Between the fixed base of a 200 kg industrial arm and the reducer that turns it stands one piece that carries everything above. Measured from the base's top face (458 mm across, with a 376 mm bore and 18 M12 threads on 422 mm), the reducer's seat lies 98 mm up; its case has a 383 mm pilot reaching 65 mm below that seat, a 440 mm flange and 18 M12 screws on 412 mm, while from below a grease pan with a 334 mm pilot closes the room 6 mm under the datum with 12 M5 screws on 354 mm, and 18 mm screw heads on a 312 mm circle must pass up through the middle. An 8 mm diamond pin stands 8 mm out of the base's face, 196 mm from the axis and in line with one of the threads; a second, pressed into the ring, enters the reducer's flange 206 mm from the axis, 5.5° anticlockwise of that line seen from above. The gauge that sets the axis to zero puts a 6 mm pin into the ring's side 77 mm up, a quarter turn anticlockwise of the same line. It bears 7,840 N m of torque and 20,580 N m of tilt, both doubled in an emergency stop, in a dusty hall, and 300 are needed a year.

Tilt and torque decide the bolting. On 18 screws the tilt puts 4 × 20,580 / (18 × 0.422) = 10.8 kN on the worst one, and twice that, 21.7 kN, in an emergency stop. The torque passes by friction, at a coefficient of 0.15, and then asks 2 × 7,840 / (18 × 0.211 × 0.15) = 27.5 kN of clamp from each. M12 screws of class 12.9, tightened to 60 kN, bear both.

They run the full height in 18 cast columns, because their circle lies outside the 410 mm neck. Their heads sit 19 mm deep, as the reducer's flange covers them. The reducer's own threads stand half a pitch between.

Ductile iron, sand cast round one core, gives neck, columns and a 452 mm top band in one piece. The neck's wall is about 11.5 mm. Both faces are milled, and a 6 mm spigot with 0.15 mm of play centres the ring on the base.

At the foot a lip narrows to 334 mm to take the pan. It leaves the passing screw heads 2 mm all round, and a rebate at its mouth holds an O-ring.

CAD program (CadQuery, mm):

```python
"""J1 ring. Z is the axis and points up. z = 0 is the floor: the base's top face, from which the brief measures, lies at z = 152 (BASE_H)."""

import math
import cadquery as cq

STOCK, DRAFT = 3, 1.2  # on machined faces of castings; degrees. Most of their inside corners are drawn sharp
MILLED_PLAY = 0.15
DOWEL_D, DOWEL_L = 8, 16  # diamond pins: the round half is pressed into one part, and the relieved head clocks the other, which a pilot centres
ZERO_D, ZERO_DEPTH = 6, 6  # mastering holes: with an axis at zero, the gauge's two pins enter one in each link
PITCH = {5: 0.8, 12: 1.75}
TAP_DRILL = {5: 4.2, 12: 10.2}
CLEARANCE = {12: 13.5}
COUNTERBORE = {12: 20}
DRILL_POINT = 140


def top(z, x=0, y=0):
    return cq.Plane((x, y, z), (1, 0, 0), (0, 0, 1))


def under(z, x=0, y=0):
    return cq.Plane((x, y, z), (1, 0, 0), (0, 0, -1))


def far(y, x=0, z=0):
    return cq.Plane((x, y, z), (1, 0, 0), (0, 1, 0))


def polar(r, angle):
    return r * math.cos(math.radians(angle)), r * math.sin(math.radians(angle))


def circle_of(pcd, count, start=0):
    return [polar(pcd / 2, start + 360 * k / count) for k in range(count)]


def turned(points):
    """(radius, z) corners of a piece that is revolved about Z."""
    return cq.Workplane("XZ").polyline(points).close().revolve(360, (0, 0), (0, 1))


def drafted_pad(w, h, r, depth, draft):
    """A rounded rectangle on z = 0 that narrows downwards."""
    inset = depth * math.tan(math.radians(draft))
    root = cq.Sketch().rect(w, h).vertices().fillet(r)
    tip = cq.Sketch().rect(w - 2 * inset, h - 2 * inset).vertices().fillet(r - inset)
    return cq.Workplane("XY").placeSketch(root, tip.moved(cq.Location((0, 0, -depth)))).loft(ruled=True)


def drilled(plane, points, drill, drill_depth, size, depth, over=0):
    """Cutters for holes of a size and depth, with the drill's pointed end below. over: metal that may stand above the plane."""
    r = drill / 2
    point = r / math.tan(math.radians(DRILL_POINT / 2))
    side = [(0, -drill_depth - point), (r, -drill_depth)]
    if drill_depth > depth:
        side += [(r, -depth)]
    side += [(size / 2, -depth), (size / 2, over), (0, over)]
    tool = turned(side).val()
    return cq.Workplane(plane).pushPoints(points).eachpoint(lambda loc: tool.moved(loc), True)


def tapped(plane, points, size, depth):
    return drilled(plane, points, TAP_DRILL[size], depth + 2 * PITCH[size], size, depth)


def reamed(plane, size, depth, over=0):
    return drilled(plane, [(0, 0)], size - 0.2, depth, size, depth, over)


# the J1 reducer's case
RV1_BODY_D, RV1_CASE_POINTS = 383, circle_of(412, 18, 10)
CASE_DOWEL = polar(206, 5.5)

BASE_H = 152
RING_PILOT, RING_BOLTS = 376, circle_of(422, 18)
RING_DOWEL_X = 196
RING_R, RING_TOP, RING_BAND, RING_NECK_R = 226, 250, 209, 205
BOSS_W, BOSS_Z, STUB_D = 44, 172, 21
RING_FOOT, RING_BORE = BASE_H - 6, 334  # the lip that carries the grease pan; the turret's bolts pass through its bore
RING_CORE_D = RING_BORE - 2 * STOCK
PAN_POINTS, PAN_GROOVE = circle_of(354, 12, 15), (8, 2.4)  # the O-ring's rebate: how much wider than the bore, and how deep


def ring_skin():
    skin = (
        turned([
            (0, RING_FOOT - STOCK),
            (RING_PILOT / 2 + STOCK, RING_FOOT - STOCK),
            (RING_PILOT / 2 + STOCK + 1, BASE_H - STOCK),
            (RING_NECK_R - 1, BASE_H - STOCK),
            (RING_NECK_R, RING_BAND),
            (RING_R - 1, RING_BAND),
            (RING_R, RING_TOP + STOCK),
            (0, RING_TOP + STOCK),
        ])
        .edges("%CIRCLE")
        .filter(lambda e: abs(e.radius() - RING_NECK_R) < 0.01)
        .fillet(4)
    )
    flanks = (
        cq.Workplane("YZ", origin=(RING_R - 40, 0, 0))
        .polyline([(-BOSS_W / 2, RING_BAND + 2), (-14, BOSS_Z - 1), (14, BOSS_Z - 1), (BOSS_W / 2, RING_BAND + 2)])
        .close()
        .extrude(45)
    )
    stub = drafted_pad(STUB_D + 17, STUB_D + 1, STUB_D / 2, BOSS_Z - BASE_H + STOCK, DRAFT).translate((RING_BOLTS[0][0] - 8, 0, BOSS_Z))
    boss = (
        drafted_pad(34, BOSS_W, 7, RING_BAND + 1 - BOSS_Z, 2)
        .translate((RING_R - 19, 0, RING_BAND + 1))
        .intersect(flanks)
        .union(stub)
    )
    for k in range(len(RING_BOLTS)):
        skin = skin.union(boss.rotate((0, 0, 0), (0, 0, 1), 360 * k / len(RING_BOLTS)))
    return skin


def ring_rooms():
    r = RV1_BODY_D / 2
    return turned([
        (0, BASE_H - 30),
        (RING_CORE_D / 2, BASE_H - 30),
        (RING_CORE_D / 2, 161),
        (r + 2, 180),
        (r + 2, RING_TOP - 28),
        (r - STOCK, RING_TOP - 22),
        (r - STOCK, RING_TOP + 30),
        (0, RING_TOP + 30),
    ])


ring = ring_skin().cut(ring_rooms())

# the foot: its face, and the pilot that stands on the ring's seat
pilot_r = (RING_PILOT - MILLED_PLAY) / 2
ring = ring.cut(cq.Workplane(under(RING_FOOT)).circle(RING_PILOT / 2 + 6).extrude(STOCK + 1))
ring = ring.cut(turned([(pilot_r, BASE_H), (225, BASE_H), (225, RING_FOOT - 1), (pilot_r - 2, RING_FOOT - 1), (pilot_r, RING_FOOT + 1)]))

# the grease pan's rebate, bore and screws
pan_z, pan_r = RING_FOOT + PAN_GROOVE[1], RING_BORE / 2
ring = ring.cut(cq.Workplane(top(RING_FOOT)).circle((RING_BORE + PAN_GROOVE[0]) / 2).extrude(PAN_GROOVE[1]))
ring = ring.cut(turned([(0, pan_z), (pan_r + 0.5, pan_z), (pan_r, pan_z + 0.5), (pan_r, pan_z + 16), (0, pan_z + 16)]))
ring = ring.cut(tapped(under(RING_FOOT), PAN_POINTS, 5, 14))

# the top face and the reducer's seat
seat_r = RV1_BODY_D / 2
ring = ring.cut(cq.Workplane(top(RING_TOP)).circle(RING_R + 3).extrude(STOCK + 1))
ring = ring.cut(turned([(0, RING_TOP - 26), (seat_r, RING_TOP - 26), (seat_r, RING_TOP - 1), (seat_r + 1, RING_TOP), (0, RING_TOP)]))

# the ring's bolts and the reducer's screws
ring = (
    ring.copyWorkplane(cq.Workplane(top(RING_TOP)))
    .pushPoints(RING_BOLTS)
    .cboreHole(CLEARANCE[12], COUNTERBORE[12], 19)
)
ring = ring.cut(tapped(top(RING_TOP), RV1_CASE_POINTS, 12, 26))

# dowels and the mastering hole
ring = ring.cut(reamed(under(BASE_H, RING_DOWEL_X), DOWEL_D, DOWEL_L / 2))
ring = ring.cut(reamed(top(RING_TOP, *CASE_DOWEL), DOWEL_D, DOWEL_L / 2))
ring = ring.cut(reamed(far(RING_R - 0.5, 0, RING_BAND + 20), ZERO_D, ZERO_DEPTH, over=2))

result = ring
```
